Two skins, each 1.5 mm thick, meet edge to edge along the top of a helicopter's nose, and something underneath has to keep them flush and let the right one come off. Measured ahead of the mast, the space runs from an opening that begins at 110 mm to another that begins at 280 mm, whose two horns reach back on either side, about 26 mm from the seam. The surface is curved both ways. M3 screws come in from outside at 132 and 256 mm, 15 mm to the right of the seam. The left skin stays with this part for good. Loads are only airflow and handling. Yearly need is 300.

A strip that follows a doubly curved skin can't be cut from sheet, and 300 a year don't justify a mould. Printing it in PA12 powder gives the exact curve with no tool.

It spans from 118 to 270 mm ahead of the mast, 8 to 10 mm short of both openings, and reaches 21 mm to each side of the seam, which keeps it between the horns. It is 1.6 mm thick, about like the skins. The upper face lies 0.15 mm under them, room for the adhesive that holds the left one.

On the right, 1.6 mm of nylon is too thin for a thread that is used often. Two bosses of 9 mm therefore reach down to 7.5 mm below the outer face. Each has a 4 mm hole for a heat-set M3 insert, with 2.5 mm of wall round it.

The model, in CadQuery:

```python
"""Front strip."""

import math
import cadquery as cq

SHELL_ROWS = [
    (0, -680, 429, 285, -22, 418, -22, 385, -22, 338, -22, 322, -22, 292),
    (34, -660, 432, 284, 84, 418, 72, 385, 50, 336, 48, 320, 40, 288),
    (60, -580, 458, 284, 118, 436, 106, 400, 76, 358, 79, 340, 73, 299),
    (70, -440, 510, 255, 132, 488, 128, 450, 108, 408, 125, 376, 121, 271),
    (60, -310, 560, 214, 123, 539, 131, 480, 124, 428, 170, 388, 168, 237),
    (9, -228, 573, 165, 118, 558, 133, 490, 130, 432, 201, 390, 200, 185),
    (60, -150, 582, 142, 116, 568, 134, 494, 132, 432, 201, 390, 200, 160),
    (12, -70, 583, 134, 115, 571, 135, 495, 134, 432, 201, 390, 200, 150),
    (50, 60, 582, 128, 114, 570, 135, 495, 135, 428, 136, 380, 131, 150),
    (60, 250, 573, 104, 113, 557, 132, 490, 133, 425, 133, 375, 130, 140),
    (70, 390, 548, 252, 110, 528, 122, 478, 122, 432, 122, 398, 118, 298),
    (18, 494, 519, 361, 107, 497, 110, 470, 110, 450, 109, 436, 106, 412),
    (0, 514, 513, 379, -22, 498, -22, 470, -22, 450, -22, 436, -22, 418)]
SHELL_BLENDS = [(0.6, 0.6), (0.25, 0.3), (0.6, 0.6), (0.2, 0.15), (0.16, 0.1), (0.08, 0.1)]
SHELL_WALL = 1.5
SHELL_PAST = 36
SHELL_DRAFT = 0.065
SILL_Z = 195
NOSE_RAKE, TAIL_RAKE, SHELL_MIDDLE, SHELL_FAN = 0.08, 0.2, -80, 0.06
POST_Y = 15
SEAM_STRIP = ((-270, -118), (-256, -132))
STRIP_W = 21
STRIP_T = 1.6
STRIP_GLUE = 0.15
STRIP_BOSS = 7.5
STEPS = 8  # spline points along each flat or blend


def eased(rows):
    """Three rows of poles for each inner row. A row's first number is how far it is blended each way."""
    def toward(row, other, blend):
        share = min(blend / max(abs(v - u) for u, v in zip(row, other)), 0.47)
        return [u + (v - u) * share for u, v in zip(row, other)]
    inner = [r for before, (blend, *row), after in zip(rows, rows[1:], rows[2:]) for r in (toward(row, before[1:], blend), row, toward(row, after[1:], blend))]
    return [rows[0][1:], *inner, rows[-1][1:]]


def blended(corners, shares):
    """Three poles for each inner corner of a polyline: where its blend starts, the corner, and where it ends."""
    return [p for a, b, c, (back, on) in zip(corners, corners[1:], corners[2:], shares) for p in (b + (a - b) * back, b, b + (c - b) * on)]


def inset(net, wall):
    """The poles of a skin, moved inward by its wall."""
    out = []
    for i, ring in enumerate(net):
        out.append([])
        for k, p in enumerate(ring):
            along = (net[min(i + 1, len(net) - 1)][k] - p, p - net[max(i - 1, 0)][k])
            run = sum((v.normalized() for v in along if v.Length), cq.Vector())
            sides = []
            if k > 0:
                sides.append(p - ring[k - 1])
            if k < len(ring) - 1:
                sides.append(ring[k + 1] - p)
            a, b = (run.cross(side).normalized() for side in (sides[0], sides[-1]))
            out[-1].append(p + (a + b) * (wall / (1 + a.dot(b))))
    return out


def shell_net():
    """Poles of the left half, section by section. They run on past the middle, where the half is trimmed."""
    net = []
    for x, deck, keel, *pairs in eased(SHELL_ROWS):
        side = [cq.Vector(x, -w, z) for w, z in zip(pairs[::2], pairs[1::2])]
        top, bottom = (cq.Vector(x - SHELL_FAN * (x - SHELL_MIDDLE), SHELL_PAST, z) for z in (deck, keel))
        crown = (top + side[0]) * 0.5
        crown = cq.Vector(crown.x, crown.y, deck - SHELL_DRAFT * (SHELL_PAST - crown.y)) * 0.6 + crown * 0.4
        rake = NOSE_RAKE * max(0, (-x - 450) / 220) ** 2 + TAIL_RAKE * max(0, (x - 300) / 200) ** 2
        corners = [p + cq.Vector(rake * (420 - p.z), 0, 0) for p in (top, crown, *side, bottom)]
        net.append([corners[0], *blended(corners, SHELL_BLENDS), corners[-1]])
    return net


def seam_patches(depth=0.0):
    """The poles of each blend and flat beside the deck's seam, this far under the left half's face."""
    net = [ring[1:4] for ring in inset(shell_net(), depth)[10:19]]
    bounds = (0, 2, 3, 5, 6, 8)
    return [net[a:b + 1] for a, b in zip(bounds, bounds[1:])]


def crossing(patch, t, y):
    """The point at this share of a patch's length and at this y."""
    weights = (1 - t, t) if len(patch) == 2 else ((1 - t) ** 2, 2 * t * (1 - t), t ** 2)
    a, b, c = (sum((p * w for p, w in zip(column, weights)), cq.Vector()) for column in zip(*patch))
    drop, run, bend = a.y - y, a.y - b.y, a.y - 2 * b.y + c.y
    v = drop / (run + math.sqrt(run ** 2 - bend * drop))
    p = a * (1 - v) ** 2 + b * (2 * v * (1 - v)) + c * v ** 2
    return cq.Vector(p.x, y, p.z)


def profile(y, upper, lower):
    """The strip's outline at this y, between two depths."""
    shares = [k / STEPS for k in range(STEPS + 1)]
    over = [[crossing(patch, t, y) for t in shares] for patch in seam_patches(upper)]
    under = [[crossing(patch, t, y) for t in reversed(shares)] for patch in reversed(seam_patches(lower))]
    return cq.Wire.assembleEdges([
        *(cq.Edge.makeSpline(points, parameters=shares) for points in over),
        cq.Edge.makeLine(over[-1][-1], under[0][0]),
        *(cq.Edge.makeSpline(points, parameters=shares) for points in under),
        cq.Edge.makeLine(under[-1][-1], over[0][0]),
    ])


def height(x, y):
    """The height of the left half's face."""
    patch = next(p for p in seam_patches() if crossing(p, 1, y).x >= x)
    low, high = 0.0, 1.0
    for _ in range(50):
        middle = (low + high) / 2
        if crossing(patch, middle, y).x < x:
            low = middle
        else:
            high = middle
    return crossing(patch, low, y).z


def seam_screws(stations):
    """Points on the right half's face, each with the way up from it."""
    places = []
    for x in stations:
        slope_x = height(x + 0.5, -POST_Y) - height(x - 0.5, -POST_Y)
        slope_y = height(x, -POST_Y + 0.5) - height(x, -POST_Y - 0.5)
        up = cq.Vector(-slope_x, slope_y, 1).normalized()
        places.append((cq.Vector(x, POST_Y, height(x, -POST_Y)), up))
    return places


ends, stations = SEAM_STRIP
top = SHELL_WALL + STRIP_GLUE

# left half, lofted outward from the seam
sections = [profile(y, top, top + STRIP_T) for y in (0, -STRIP_W / 2, -STRIP_W - 1)]
half = cq.Workplane(obj=cq.Solid.makeLoft(sections))

# both halves, trimmed to the strip's length and width
block = (
    cq.Workplane("XY")
    .box(ends[1] - ends[0], 2 * STRIP_W, 600 - SILL_Z, centered=False)
    .translate((ends[0], -STRIP_W, SILL_Z))
)
strip = half.union(half.mirror("XZ"), clean=False).intersect(block, clean=False)

for point, up in seam_screws(stations):
    down = cq.Workplane(cq.Plane(origin=point, normal=up * -1))
    start = top + STRIP_T / 2
    boss = down.workplane(offset=start).circle(9 / 2).extrude(STRIP_BOSS - start)
    strip = strip.union(boss, clean=False)
    strip = strip.cut(down.circle(4 / 2).extrude(STRIP_BOSS), clean=False)  # heat-set inserts M3

result = strip
```
